Design the pressure head of a two-plunger solvent pump for 400 bar, 2,000 a year.

- Datum: midway between the plungers on the head's rear face; x to the right, y up, z forward.
- Plungers: 3.175 mm, at x ±12.6. The right one's tip moves from z 7 to 19.7, the left one's from z 7 to 13.35.
- Seals: 6.5 mm across, 2.9 mm long, each in front of a support ring whose 9.96 mm spigot enters the head by 1.5 mm and must centre it.
- Drive behind: M5 threads at x ±28.5, y 0. The head must come off toward the front.
- Right chamber: inlet valve from below, 42 mm long; outlet valve from above.
- Left chamber: 10-32 coned capillary port from below; purge valve at the front.
- All three valves: M8, 8 mm of thread, with a nose that seals on a flat floor 11.5 mm deep.
- Drip pan: rim 63 mm below the plungers.
- Liquids: water with buffer salts, methanol, acetonitrile. Trapped gas must be able to leave.

Stainless 316 resists the solvents and salts. The head is a block, 70 x 32 x 36 mm, sawn from flat bar and milled, since every feature is a hole that needs an exact floor or thread.

Each chamber is a 3.5 mm bore with only 0.16 mm round the plunger. The right one is 21 mm deep, and little liquid stays behind. At that depth the left plunger would stop 7.65 mm short of the bore's end and leave 74 µL ahead of it, more than its stroke of 50 µL. The left bore therefore ends at z 15, which leaves 16 µL of bore ahead of the plunger. In the right chamber liquid enters from below at z 9, near the seal, and leaves upward at z 19, near the far end. This sweeps the bore and carries gas out.

The left chamber's only way out for gas is the 1.6 mm passage to the purge valve. On the bore's axis it would leave gas in the 0.95 mm above it. The whole purge port therefore lies at y 1.1: the passage takes in the top of the bore, with 0.15 mm to spare for the drill's wander, and gas runs along the top and out. The passage is drilled on to meet the shorter bore. Together with the point of the bore's drill it holds another 21 µL, which the flow sweeps.

A 10 mm register centres the head on each support ring. The pressure acts on the 6.5 mm seal seats: 2 x 40 x 33.2 = 2.65 kN, or 94 MPa in two M5 bolts.

The capillary port starts in a recess 3.5 mm deep, which shortens its passage. The inlet valve ends 5 mm above the pan. The thinnest wall, 1.7 mm between seal seat and inlet valve, is to be proved by a pressure test.

CAD program (CadQuery, mm):

```python
"""Pump head."""

from math import radians, tan
import cadquery as cq

HEAD_HALF = 16
PUMP_HEAD = 36
PORT_FACE = 12.5
PUMP_MODULE = 0.7
FAST_TEETH = 24
SLOW_TEETH = 48
PISTON_HALF = PUMP_MODULE * (FAST_TEETH + SLOW_TEETH) / 4
PUMP_BOLT = 28.5
HP_THREAD, VALVE_THREAD = 4.826, 8  # 10-32 UNF, M8
PORT_THREAD = {HP_THREAD: 4, VALVE_THREAD: 8}  # how far a fitting is screwed in
PORT_FLOOR = 6.4
FERRULE = 3.2
FERRULE_NOSE = 2.1
FERRULE_ANGLE = 40
TUBE_STOP = 9.8
PITCH = {8: 1.25, HP_THREAD: 0.794}


def tap_drill(d):
    return round(d - PITCH[d] + 0.001, 1)


def turned(profile, at, turn=0):
    """A cutter revolved from (radius, depth) points, turned about X from +Z and set at a point."""
    tool = cq.Workplane("XZ").polyline(profile).close().revolve(360, (0, 0, 0), (0, 1, 0))
    return tool.rotate((0, 0, 0), (1, 0, 0), turn).translate(at)


def drilled(d, depth):
    """The end of a drilled hole, with the drill's point."""
    return [(d / 2, depth), (0, depth + 0.364 * d / 2)]


CONE_DEPTH = (FERRULE - FERRULE_NOSE) / 2 / tan(radians(FERRULE_ANGLE / 2))


def port(at, turn, recess, reach=11.3):
    """A 10-32 port: thread, cone for the ferrule, pilot with a stop for the tube's end, and the way through."""
    thread, core = HP_THREAD / 2, tap_drill(HP_THREAD) / 2
    thread_end = PORT_THREAD[HP_THREAD] + 1.2
    cone_end = PORT_FLOOR + CONE_DEPTH
    profile = [
        (0, -recess), (7, -recess), (7, 0),
        (thread, 0), (thread, thread_end), (core, thread_end), (core, PORT_FLOOR),
        (FERRULE / 2, PORT_FLOOR), (FERRULE_NOSE / 2, cone_end),
        (0.85, cone_end), (0.85, TUBE_STOP), (0.6, TUBE_STOP),
        *drilled(1.2, reach),
    ]
    return turned(profile, at, turn)


VALVE_FLOOR = PORT_THREAD[VALVE_THREAD] + 3.5


def valve_seat(at, turn, reach=HEAD_HALF - 1):
    """An M8 port; the valve's nose seals on its flat floor."""
    thread, core = VALVE_THREAD / 2, tap_drill(VALVE_THREAD) / 2
    thread_end = PORT_THREAD[VALVE_THREAD] + 1.5
    profile = [
        (0, 0), (thread, 0), (thread, thread_end), (core, thread_end),
        (core, VALVE_FLOOR), (0.8, VALVE_FLOOR),
        *drilled(1.6, reach),
    ]
    return turned(profile, at, turn)


PISTONS = [(PISTON_HALF, 0), (-PISTON_HALF, 0)]
PORTS_AT = (9, 19)
SUPPORT_SPIGOT = (10, 1.5)


def piston_bore(axis, end):
    """A plunger's bore, with seats for the support's spigot and the seal."""
    spigot, pilot = SUPPORT_SPIGOT[0] / 2, SUPPORT_SPIGOT[1] + 0.1
    seal, floor = 6.5 / 2, pilot + 2.9
    profile = [
        (0, 0), (spigot + 0.3, 0), (spigot, 0.3), (spigot, pilot),
        (seal + 0.3, pilot), (seal, pilot + 0.3), (seal, floor), (1.75, floor),
        *drilled(3.5, end),
    ]
    return turned(profile, (*axis, 0))


PUMP_BOLTS = [(-PUMP_BOLT, 0), (PUMP_BOLT, 0)]
PUMP_HALF = 35
BORE_ENDS = (21, 15)  # right and left; the left plunger stops further back
PURGE_PORT = (-PISTON_HALF, 1.1)  # above the bore's axis, so that its passage takes in the top of the bore and gas can leave

bar = (
    cq.Workplane("XY")
    .box(2 * PUMP_HALF, 2 * HEAD_HALF, PUMP_HEAD, centered=(True, True, False))
    .faces(">Z")
    .workplane(origin=(0, 0, PUMP_HEAD))
    .pushPoints(PUMP_BOLTS)
    .hole(5.5)
)

for axis, end in zip(PISTONS, BORE_ENDS):
    bar = bar.cut(piston_bore(axis, end))

result = (
    bar
    .cut(valve_seat((PISTON_HALF, -HEAD_HALF, PORTS_AT[0]), -90))
    .cut(valve_seat((PISTON_HALF, HEAD_HALF, PORTS_AT[1]), 90))
    .cut(port((-PISTON_HALF, -PORT_FACE, PORTS_AT[0]), -90, HEAD_HALF - PORT_FACE))
    .cut(valve_seat((*PURGE_PORT, PUMP_HEAD), 180, PUMP_HEAD - BORE_ENDS[1] + 0.5))
)
```
